- Carries an antenna head above an underwater vehicle at the surface, and goes down to 600 m with it.
- Datum: floor of the carriage socket that it is bonded into, 70.1 bore and 35 deep, with a 30 mm hole in the floor for the cable.
- The antenna head is bonded on top. Its underside sits at 715, and its spigot is 59.9 in diameter and 30 long.
- The tube slides 520 mm through a fixed acetal bush of 70.8 bore.
- Raised, 620 mm stand free between the bush and the head. Waves push the 72 mm high head sideways with up to 100 N.
- A 6 mm cable runs up inside.
- No air may stay trapped, since it would upset the vehicle's trim.
- 20 a year.

Strength is no issue. 100 N at the middle of the head gives 66 N m at the bush, and a tube of 70 x 5 sees 4 MPa from that.

So wear and corrosion choose the material. An anodised aluminium tube would rub bare in the bush and then corrode. Phenolic laminate has no coating to lose, bonds well with epoxy, and comes as tube of this size, so it is only sawn to 715 mm and drilled once.

The outside of 70 leaves 0.8 mm of play in the bush, and the bore of 60 takes the antenna's spigot.

The bottom is open, but the head closes the top and would hold nearly 2 litres of air, which would be squeezed away on the dive. One 5 mm hole, through one wall and 35 mm below the top, lets it out. It sits just under the spigot, so almost nothing stays behind.

The part in OpenSCAD (millimetres):

```openscad
// Mast tube.

$fn = 96;

MAST_D = 70;
MAST_WALL = 5;
MAST_TOP = 690;
MAST_VENT_D = 5;
ANTENNA_SPIGOT = 30;
MAST_FOOT_Z = -100;
MAST_BRACKET_T = 40;
CARRIAGE_T = 50;
CARRIAGE_SOCKET = 35;
BUFFER_H = 20;

CARRIAGE_Z = MAST_FOOT_Z + MAST_BRACKET_T + BUFFER_H;
MAST_SOCKET_Z = CARRIAGE_Z + CARRIAGE_T - CARRIAGE_SOCKET;
MAST_VENT = [0, MAST_D / 2, MAST_TOP - MAST_SOCKET_Z - ANTENNA_SPIGOT - MAST_VENT_D];

eps = 0.01;

module hole(d, depth) {
    translate([0, 0, -depth])
        cylinder(h = depth + eps, d = d);
}

module tube() {
    length = MAST_TOP - MAST_SOCKET_Z;

    difference() {
        cylinder(h = length, d = MAST_D);
        translate([0, 0, -eps])
            cylinder(h = length + 2 * eps, r = MAST_D / 2 - MAST_WALL);
        translate(MAST_VENT)
            rotate([-90, 0, 0])
                hole(MAST_VENT_D, 2 * MAST_WALL);
    }
}

tube();
```
